Near the tip of a survey drone's wing, a rib keeps the thin skins in shape ahead of the aileron. It stands 940 from the aircraft's centre, where the chord is 168. In mm: y aft from the trailing edge, z up from the chord plane.

- The section is NACA 4412; the skins are 0.95 thick, above and below.
- A leading-edge strip ends at y -156.3, and the front face of a rear spar is at y -53.8.
- A main spar, 3 thick at y -121.5, and a stringer, 1.5 thick at y -87, run through. Both are slotted from above down to z 4.9.
- Another stringer, 1.5 thick at y -152, ends at the rib's inboard face, with 0.1 left for glue.
- A carbon tube, 12 diameter, passes at y -110, z 6.5.
- Air load on its share of the wing: about 13 N at 2.5 g.
- Skins reach 70 °C in the sun.
- Each aircraft has two, one a side: 400 a year.

With only 13 N to carry, this rib is there to hold a shape and to lock its neighbours in place. Laser-cut plywood of 3 mm does both: it gives the skins an edge wide enough to bond to, and its slots set the spacing of the webs.

The rib fills the wing from just behind the leading-edge strip to the rear spar, about 102 mm. Its outline lies 1.08 mm inside the wing surface, for the skin and its glue. Slots 3.2 and 1.7 mm wide run up from below to z 5 and drop over the spar and the stringer. That makes half-lap joints, so neither web is cut through.

The carbon tube passes through a 12.2 mm hole. It lies 3.8 mm from the spar's slot. Two slots 8 mm high, one ahead of the spar and one behind the stringer, take out weight. A flat plate has no hand, so one shape fits both wings.

CAD program (CadQuery, mm):

```python
"""End rib. y and z run from the trailing edge and the chord plane; x = 0 is the middle of the plate, which stands 940 from the aircraft's centre."""

import math
import cadquery as cq

GLUE, FORMED_GLUE = 0.1, 0.13  # bond lines; the second lies on the free side of a formed sheet
SEAM = 0.3  # play of what comes off or out, and the gap between rib and leading-edge strip
PLY = 3  # plywood of frames, ribs and spars
ROOT_X, TIP_X, ROOT_CHORD, TIP_CHORD = 108, 1020, 244, 161
WING_FOIL = (0.12, 0.04, 1.15)  # NACA 4412: thickness, camber, half the trailing edge
SKIN = 0.95  # formed ABS
NOSE_LAP = 12  # both skins are bonded to a strip that reaches so far behind the leading edge
CORE, CORE_END = SKIN + FORMED_GLUE, 0.97
SPAR_TUBE = (-110, 6.5, 12)  # y, z, diameter
MAIN_SPAR_Y, REAR_SPAR_Y, LAP_Z = -121.5, -52.3, 5
STRINGER, STRINGER_Y = 1.5, {"front": -152, "middle": -87}


def foil_point(share, side, chord, foil, inset=0.0):
    """A point of a NACA four-digit section as (distance behind the nose, height); side 1 is the upper face."""
    thick, camber, edge = foil

    def at(s):
        half = 5 * thick * (0.2969 * s ** 0.5 - 0.126 * s - 0.3516 * s ** 2 + 0.2843 * s ** 3 - 0.1036 * s ** 4)
        line = camber * (1 - ((s - 0.4) / (0.4 if s < 0.4 else 0.6)) ** 2)
        return s * chord, chord * line + side * (chord * half + edge * s)

    (y, z), (y2, z2) = at(share), at(share + 1e-7)
    step = math.hypot(y2 - y, z2 - z)
    return y + inset * side * (z2 - z) / step, z - inset * side * (y2 - y) / step


def foil_points(chord, foil, inset=0.0, end=1.0, count=14):
    """From the upper trailing edge round the nose to the lower one."""
    return [foil_point(end * (1 - math.cos(math.pi / 2 * k / count)), 1 if k >= 0 else -1, chord, foil, inset) for k in range(count, -count - 1, -1)]


def wing_chord(x):
    return ROOT_CHORD + (TIP_CHORD - ROOT_CHORD) * (x - ROOT_X) / (TIP_X - ROOT_X)


def wing_height(x, y, side, inset=0.0):
    return foil_point(1 + y / wing_chord(x), side, wing_chord(x), WING_FOIL, inset)[1]


def wing_camber(x, y):
    return (wing_height(x, y, 1) + wing_height(x, y, -1)) / 2


def wing_points(x, inset=0.0, end=1.0):
    return [(y - wing_chord(x), z) for y, z in foil_points(wing_chord(x), WING_FOIL, inset, end)]


def lightening(x, y0, y1, height):
    """A slot along the camber line of the rib at x."""
    ya, yb = y0 + height / 2, y1 - height / 2
    za, zb = wing_camber(x, ya), wing_camber(x, yb)
    length = math.hypot(yb - ya, zb - za) + height
    angle = math.degrees(math.atan2(zb - za, yb - ya))
    return (
        cq.Workplane("YZ")
        .moveTo((ya + yb) / 2, (za + zb) / 2)
        .slot2D(length, height, angle)
        .extrude(PLY, both=True)
    )


x = 940
thick = PLY

chord = wing_chord(x)
front, middle = STRINGER_Y["front"], STRINGER_Y["middle"]

# the rib reaches from the leading-edge strip to the rear spar
y0, y1 = NOSE_LAP + SEAM - chord, REAR_SPAR_Y - PLY / 2 - GLUE
reach = cq.Workplane("YZ").moveTo((y0 + y1) / 2, 5).rect(y1 - y0, 50).extrude(PLY, both=True)

outline = wing_points(x + thick / 2, CORE, CORE_END)
plate = (
    cq.Workplane("YZ")
    .spline(outline, parameters=list(range(len(outline))))
    .close()
    .extrude(thick / 2, both=True)
    .intersect(reach)
)

# slots for the main spar and the stringer, open below
for y, web in ((MAIN_SPAR_Y, PLY), (middle, STRINGER)):
    slot = cq.Workplane("YZ").moveTo(y, (LAP_Z - 20) / 2).rect(web + 2 * GLUE, LAP_Z + 20).extrude(PLY, both=True)
    plate = plate.cut(slot)

# seat of the spar tube
y, z, d = SPAR_TUBE
plate = plate.cut(cq.Workplane("YZ").moveTo(y, z).circle(d / 2 + GLUE).extrude(PLY, both=True))

plate = plate.cut(lightening(x, front + 5, MAIN_SPAR_Y - 6, round(0.05 * chord)))
plate = plate.cut(lightening(x, middle + 5, REAR_SPAR_Y - 7, 8))

result = plate
```
